Top cover of a toy quadcopter with lit guard rings. Datum: craft centre, +y to the nose, z from the ground; mm.

- Meets the frame at z = 27 and follows its outline: rings at (±42.5, ±42.5), 66 outside, 55 bore; a web with a 43 waist; a body 33.4 wide from y = -41.6 to 44.5, with a tail notch 7 to 9 wide behind y = -32.
- Frame lips, 0.38 thick and 0.7 high, stand on both ring walls: at radii 27.92 to 28.3 all round, and 32.2 to 32.58 over the 240° that face away from the centre.
- Four frame barbs a ring, 2.2 wide: tips at radius 30.5, undersides at z = 25.85, at 105, 155, 205 and 255° from the line to the centre.
- Screws 1.4 x 5 at (±16.3, ±25.8), heads at z = 25.3; frame sockets there, floor z = 26.2, take a 3 mm round.
- Keeps light strips down: tops z = 26.24, radii 28.45 to 29.45.
- Clears electronics to z = 30, centrally 36.
- Passes light; survives 1 m falls at 0 °C.
- 100,000 a year.

The cover has to glow, flex and take falls in the cold, so I mould it in white impact-grade polypropylene, 0.75 mm thick. The canopy blends into the web with a 1.2 mm radius, which avoids a sharp inner corner where a fall would start a crack.

Each barb gets a tab 5.6 mm wide and 0.7 mm thick, with an eye that snaps over it. The tab bends 0.6 mm over about 4.5 mm of free length: 1.5 x 0.7 x 0.6 / 4.5² is 3% strain, fine for a snap that is seldom worked. The eyes flare outward so that a slide in the mould can draw out of them.

Rebates with 0.04 mm of play take the frame's lips. Four 3 mm bosses with 1.1 mm pilot holes take the screws. Five thin fingers in each ring end 0.06 mm above the light strip. Three slanted vents in each flank let the electronics' heat out.

The model, in build123d:

```python
"""Upper shell."""

import functools
import math
from build123d import *

ROTOR_OFFSET = 42.5
RING_R, BORE_R = 33, 27.5
SEAM, DECK_TOP, DECK_BOTTOM = 27, 32, 22.7
UPPER_WALL, LOWER_WALL = 0.75, 0.8
UPPER_EDGE_R, LOWER_EDGE_R, BORE_EDGE_R = 4.2, 3.9, 0.7
UPPER_DRAFT, LOWER_DRAFT, WALL_DRAFT, RIB_DRAFT = 3, 8, 2, 1
WAIST, WAIST_R = 21.5, 6
WEB_FLOOR = DECK_BOTTOM + LOWER_WALL
CORNERS = [(-1, 1), (1, 1), (1, -1), (-1, -1)]  # front left, front right, rear right, rear left
FUSELAGE = [(-41.6, 3.2, 2.2, 2.0), (-40, 6.3, 3.7, 2.7), (-37.5, 8.9, 5.3, 3.1), (-33, 11.6, 7.7, 3.3),
            (-26, 14.0, 10.6, 3.3), (-17, 15.7, 13.1, 3.3), (-8, 16.6, 14.7, 3.3), (0, 16.7, 15.2, 3.3),
            (8, 16.2, 14.8, 3.8), (17, 15.0, 13.4, 6.2), (26, 13.2, 11.3, 8.0), (34, 10.7, 8.8, 7.2),
            (38.5, 8.4, 7.0, 5.8), (41.5, 6.0, 5.0, 4.2), (43.4, 3.7, 3.0, 2.6), (44.2, 1.9, 1.6, 1.4),
            (44.5, 0.6, 0.5, 0.45)]
FULLNESS, BLEND_R = 2.5, 1.2
SCOOP_DEPTH, FLANK_SILL = 0.4, 34.7
FLANK_OUTER = [(10.4, 24.7), (12.4, 19.7), (13.9, 12.7), (14.9, 5.3), (15.2, -2.2), (15, -8.8)]
FLANK_TIP = (13.2, -17.3)
FLANK_INNER = [(11.5, -13.7), (10.3, -7.9), (9.7, 1.2), (9.2, 11.9), (8.5, 26)]
TAIL_SCOOP = [(11.6, -26.3), (10.6, -25.6), (8.6, -29.1), (5.8, -33), (6, -36), (6.9, -36), (9.4, -31.8)]
NOSE_SCOOP = [(4.4, 39.4), (5.5, 39.2), (6.7, 36.8), (7.5, 33.9), (5.8, 35.2), (4.8, 37.1)]
VENT_AT, VENT_PITCH, VENT_LENGTH, VENT_WIDTH, VENT_ANGLE = (12.1, 3), 3.1, 4.8, 1.1, -47
NOTCH_HALF, NOTCH_FLARE, NOTCH_END = 3.2, 4.5, -46
NOTCH_STEPS = [(-27.6, 35.6), (-28.9, 34.5), (-30.4, 33.5)]  # y of each riser, z of the tread behind it
NOTCH_BACK, FIN_SOLID, FIN_HALF = -32.2, -37.5, 9.8
LIP_THICK, LIP_HEIGHT, LIP_PLAY, LIP_ARC = 0.38, 0.7, 0.04, 240
TAB_R, TAB_THICK, TAB_WIDTH, TAB_BOTTOM, TAB_ANGLES = 30.4, 0.7, 5.6, 24.7, [105, 155, 205, 255]
EYE_WIDTH = 2.6
EYE_BOTTOM = 25.8
EYE_FLARE = 33
SHELL_SCREW = (16.3, 25.8)
WELL_TOP = 26.2
PILOT_D = 1.1
BOSS_D = 3
STRIP_R = 28.45
STRIP_THICK = 1
STRIP_WIDTH = 2.7
GUIDE_ANGLES = [55, 130, 180, 230, 305]


def lean(height, angle):
    return abs(height) * math.tan(math.radians(angle))


def rotor_places(z=0):
    """Each rotor's axis, with +x toward the craft's centre."""
    return [Location((a * ROTOR_OFFSET, b * ROTOR_OFFSET, z), (0, 0, math.degrees(math.atan2(-b, -a)))) for a, b in CORNERS]


def corners(x, y, z=0):
    return [(a * x, b * y, z) for a, b in CORNERS]


def drafted(plan, z0, z1, angle):
    """The plan drawn from z0 to z1; its sides lean in toward z1 by the angle, or out if that is negative."""
    way = (0, 0, math.copysign(1, z1 - z0))
    with BuildPart() as prism:
        extrude(Pos(0, 0, z0) * plan, amount=abs(z1 - z0), dir=way)
        draft([f for f in prism.faces() if abs(f.normal_at().Z) < 0.5], Plane((0, 0, z0), z_dir=way), angle)
    return prism.part


def block(x0, x1, y0, y1, z0, z1, angle=RIB_DRAFT):
    """A drafted block that has these sizes at z0."""
    with BuildSketch() as plan:
        with Locations(((x0 + x1) / 2, (y0 + y1) / 2)):
            Rectangle(x1 - x0, y1 - y0)
    return drafted(plan.sketch, z0, z1, angle)


def turned(points, arc=360):
    """An outline of (radius, z) revolved about z."""
    with BuildPart() as body:
        with BuildSketch(Plane.XZ):
            with BuildLine():
                Polyline(points, close=True)
            make_face()
        revolve(axis=Axis.Z, revolution_arc=arc)
    return body.part


def post(d, z0, z1, angle=RIB_DRAFT):
    """A drafted round that is d across at z0."""
    return turned([(0, z0), (d / 2, z0), (d / 2 - lean(z1 - z0, angle), z1), (0, z1)])


def across(points, width):
    """An outline of (y, z) drawn to this width, about x = 0."""
    with BuildPart() as body:
        with BuildSketch(Plane.YZ):
            with BuildLine():
                Polyline(points, close=True)
            make_face()
        extrude(amount=width / 2, both=True)
    return body.part


def round_rings(angles):
    """These angles round each of the four rings."""
    return [place * Rot(0, 0, angle) for place in rotor_places() for angle in angles]


@functools.cache
def deck(side, inset=0.0):
    """The four discs and the web between them, above (1) or below (-1) the seam."""
    gap = ROTOR_OFFSET - RING_R
    reach = ROTOR_OFFSET - WAIST - WAIST_R
    sweep_r = (reach ** 2 + gap ** 2 - WAIST_R ** 2) / (2 * (gap - WAIST_R))
    sweep_angle = math.degrees(math.atan2(reach, sweep_r - gap))
    with BuildSketch() as plan:
        with BuildLine():
            CenterArc((0, ROTOR_OFFSET), gap + inset, 180, 180)
            CenterArc((0, -ROTOR_OFFSET), gap + inset, 0, 180)
            for a in (1, -1):
                CenterArc((a * (WAIST + WAIST_R), 0), WAIST_R + inset, 90 * (1 + a) - 90 + sweep_angle, 180 - 2 * sweep_angle)
            for a, b in CORNERS:
                CenterArc((a * ROTOR_OFFSET, b * ROTOR_OFFSET), RING_R - inset, -90 * b, 270 * a * b)
                CenterArc((a * ROTOR_OFFSET, b * (gap - sweep_r)), sweep_r + inset, 90 * b, sweep_angle * a * b)
        make_face()
    face_z, edge_r, angle = (DECK_TOP, UPPER_EDGE_R, UPPER_DRAFT) if side > 0 else (DECK_BOTTOM, LOWER_EDGE_R, LOWER_DRAFT)
    with BuildPart() as body:
        add(drafted(plan.sketch, SEAM, face_z - side * inset, angle))
        fillet(body.faces().sort_by(Axis.Z)[-1 if side > 0 else 0].edges(), edge_r - inset)
    return body.part


def arch(y, half, height, side):
    """A fuselage section: a full half oval that stands 0.3 beyond the seam and leans in by the draft."""
    base, height = SEAM - 0.3 * side, height + 0.3
    slant, points = lean(height, WALL_DRAFT), []
    for k in range(13):
        c, s = math.cos(k * math.pi / 12), math.sin(k * math.pi / 12)
        r = (abs(c) ** FULLNESS + abs(s) ** FULLNESS) ** (-1 / FULLNESS)
        points.append(Vector((half - slant * r * s) * r * c, y, base + side * height * r * s))
    tangents = [Vector(-slant, 0, way * side * height) * (math.pi / 12) for way in (1, -1)]
    curve = Edge.make_spline(points, tangents, parameters=list(range(13)), scale=False)
    return Wire([curve, Edge.make_line(points[-1], points[0])])


@functools.cache
def fuselage(side, inset=0.0):
    """The canopy (1) or the keel (-1), less the inset all round."""
    rows = [(y, half, height if side > 0 else depth) for y, half, height, depth in FUSELAGE]
    sections = []
    for k, (y, *sizes) in enumerate(rows):
        before, after = rows[max(k - 1, 0)], rows[min(k + 1, len(rows) - 1)]
        slopes = [(after[i] - before[i]) / (after[0] - before[0]) for i in (1, 2)]
        shift = inset * math.sin(math.atan(sum(slopes) / 2))
        sections.append(arch(y + shift, *(size + slope * shift - inset * math.hypot(1, slope) for size, slope in zip(sizes, slopes)), side))
    with BuildPart() as body:
        add(Solid.make_loft(sections))
        split(bisect_by=Plane.XY.offset(SEAM), keep=Keep.TOP if side > 0 else Keep.BOTTOM)
    return body.part


def scoops(grow=0.0):
    """Upright prisms over the sunk panels of the canopy: one on each flank, ending in a flat sill, two at the nose, two at the tail."""
    tip = (FLANK_TIP[0], FLANK_TIP[1] - 3 * grow)
    outer = [(x + grow, y + grow) for x, y in FLANK_OUTER]
    inner = [(x - grow, y + grow) for x, y in FLANK_INNER]
    with BuildPart() as prisms:
        with BuildSketch(Plane.XY.offset(SEAM + 2)) as plan:
            for outline in (TAIL_SCOOP, NOSE_SCOOP):
                Polygon(outline, align=None)
            fillet(plan.vertices(), 0.3)
            if grow:
                offset(amount=grow)
        extrude(amount=15)
        with BuildSketch(Plane.XY.offset(FLANK_SILL - 3 * grow)):
            with BuildLine():
                Spline(*outer, tip)
                Spline(tip, *inner)
                Line(inner[-1], outer[0])
            make_face()
        extrude(amount=15)
        mirror(about=Plane.YZ)
    return prisms.part


def tail_notch(grow=0.0):
    """The flaring notch between the fins, with its three steps; grown, what the wall round it takes from the room."""
    front = NOTCH_STEPS[0][0]
    with BuildSketch() as plan:
        with BuildLine():
            half = NOTCH_HALF + grow
            wide = half + lean(NOTCH_END - front - 2, NOTCH_FLARE)
            Polyline((half, front + 2), (-half, front + 2), (-wide, NOTCH_END), (wide, NOTCH_END), close=True)
        make_face()
    stairs, z = [], 45
    for y, tread in [*NOTCH_STEPS, (NOTCH_BACK, SEAM - 5)]:
        stairs += [(y + grow + lean(z - tread, RIB_DRAFT), z - grow), (y + grow, tread - grow)]
        z = tread
    with BuildPart() as notch:
        add(drafted(plan.sketch, SEAM - 5, 45, -0.5))
        add(across([*stairs, (NOTCH_END, SEAM - 5 - grow), (NOTCH_END, 45 - grow)], 20), mode=Mode.INTERSECT)
    return notch.part


def top_body(inset=0.0):
    """Canopy and deck, blended where they meet."""
    with BuildPart() as body:
        add(fuselage(1, inset))
        add(deck(1, inset))
        fillet([e for e in body.edges().filter_by(GeomType.BSPLINE) if e.center().Z > SEAM + 0.3 and abs(e.center().X) > 5], BLEND_R + inset)
    return body.part


@functools.cache
def upper_skin():
    with BuildPart() as panels:
        add(scoops())
        add(fuselage(1, SCOOP_DEPTH), mode=Mode.SUBTRACT)
    with BuildPart() as skin:
        add(top_body())
        with Locations(rotor_places()):
            add(post(2 * BORE_R, SEAM, DECK_TOP, -WALL_DRAFT), mode=Mode.SUBTRACT)
        fillet([e for e in skin.edges(Select.LAST).filter_by(GeomType.CIRCLE) if e.center().Z > SEAM + 1], BORE_EDGE_R)
        add(panels.part, mode=Mode.SUBTRACT)
        add(tail_notch(), mode=Mode.SUBTRACT)
    return skin.part


@functools.cache
def upper_room():
    with BuildPart() as backing:
        add(scoops(0.5))
        add(top_body(SCOOP_DEPTH + UPPER_WALL), mode=Mode.SUBTRACT)
    with BuildPart() as room:
        add(top_body(UPPER_WALL))
        add(backing.part, mode=Mode.SUBTRACT)
        add(block(-FIN_HALF, FIN_HALF, NOTCH_END, FIN_SOLID, SEAM - 1, DECK_TOP + 3, -RIB_DRAFT), mode=Mode.SUBTRACT)
        with Locations(rotor_places()):
            add(post(2 * (BORE_R + UPPER_WALL), SEAM, DECK_TOP, -WALL_DRAFT), mode=Mode.SUBTRACT)
        add(tail_notch(UPPER_WALL), mode=Mode.SUBTRACT)
    return room.part


def ring_lips(play=0.0):
    """The frame's lips on both walls of each ring."""
    duct, rim, top, arc = BORE_R + LOWER_WALL, RING_R - LOWER_WALL, SEAM + LIP_HEIGHT + 2 * play, LIP_ARC + 50 * play
    reach, back = LIP_THICK + play, 5 * play
    taper = lean(LIP_HEIGHT, RIB_DRAFT if play else LOWER_DRAFT)
    with BuildPart() as lips:
        with Locations(rotor_places()):
            add(turned([(duct + back, SEAM), (duct - reach, SEAM), (duct - reach + taper, top), (duct + back, top)]))
        with Locations(round_rings([180 - arc / 2])):
            add(turned([(rim - back, SEAM), (rim + reach, SEAM), (rim + reach - taper, top), (rim - back, top)], arc))
    return lips.part


def eye_plan():
    """The eye in a ring's tab, from above; it flares toward the slide that forms it."""
    inner, outer = TAB_R - 0.1, TAB_R + TAB_THICK + 0.15
    wide = EYE_WIDTH / 2 + lean(outer - inner, EYE_FLARE)
    return [(inner, -EYE_WIDTH / 2), (outer, -wide), (outer, wide), (inner, EYE_WIDTH / 2)]


@functools.cache
def upper_fittings():
    """Screw bosses, the tabs whose eyes snap over the frame's barbs, and fingers that hold the light strips down."""
    half, roof = UPPER_WALL / 2, DECK_TOP - UPPER_WALL / 2
    with BuildPart() as tab:
        add(block(TAB_R, TAB_R + TAB_THICK, -TAB_WIDTH / 2, TAB_WIDTH / 2, TAB_BOTTOM, roof, -0.5))
        chamfer(tab.faces().sort_by(Axis.Z)[0].edges().sort_by(Axis.X)[-1], 0.35)
        add(Pos(-ROTOR_OFFSET, -ROTOR_OFFSET) * deck(1, half) + post(2 * RING_R, SEAM, DECK_BOTTOM), mode=Mode.INTERSECT)
        with BuildSketch(Plane.XY.offset(EYE_BOTTOM)):
            Polygon(eye_plan(), align=None)
        extrude(amount=SEAM - EYE_BOTTOM, mode=Mode.SUBTRACT)
    with BuildPart() as finger:
        add(block(BORE_R + UPPER_WALL - 0.1, STRIP_R + STRIP_THICK, -half, half, SEAM + LIP_HEIGHT + 0.2, roof, -0.5))
        add(block(STRIP_R + 0.1, STRIP_R + STRIP_THICK, -half, half, SEAM + LIP_HEIGHT + 0.2, WEB_FLOOR + STRIP_WIDTH + 0.1, 0.5))
    with BuildPart() as fittings:
        with Locations(round_rings(TAB_ANGLES)):
            add(tab.part)
        with Locations(round_rings(GUIDE_ANGLES)):
            add(finger.part)
        with Locations(corners(*SHELL_SCREW)):
            add(post(BOSS_D, WELL_TOP, roof, -RIB_DRAFT))
            add(pilot(WELL_TOP, DECK_TOP - UPPER_WALL - 0.1), mode=Mode.SUBTRACT)
    return fittings.part


def pilot(mouth, floor):
    """A cored hole for a thread-forming screw, with its lead-in."""
    way = math.copysign(1, floor - mouth)
    return turned([(0, mouth), (PILOT_D / 2 + 0.2, mouth), (PILOT_D / 2, mouth + 0.3 * way), (PILOT_D / 2, floor), (0, floor)])


@functools.cache
def upper_openings():
    """Three slanted vents in each flank."""
    with BuildSketch() as plan:
        with Locations(VENT_AT):
            with GridLocations(0, VENT_PITCH, 1, 3):
                SlotOverall(VENT_LENGTH, VENT_WIDTH, rotation=VENT_ANGLE)
    with BuildPart() as vents:
        for slot in plan.faces():
            add(drafted(slot, DECK_TOP + 1, 45, -0.5))
        mirror(about=Plane.YZ)
    return vents.part


with BuildPart() as shell:
    add(upper_skin())
    add(upper_room(), mode=Mode.SUBTRACT)
    add(ring_lips(LIP_PLAY), mode=Mode.SUBTRACT)
    add(upper_fittings())
    add(upper_openings(), mode=Mode.SUBTRACT)

result = shell.part
```
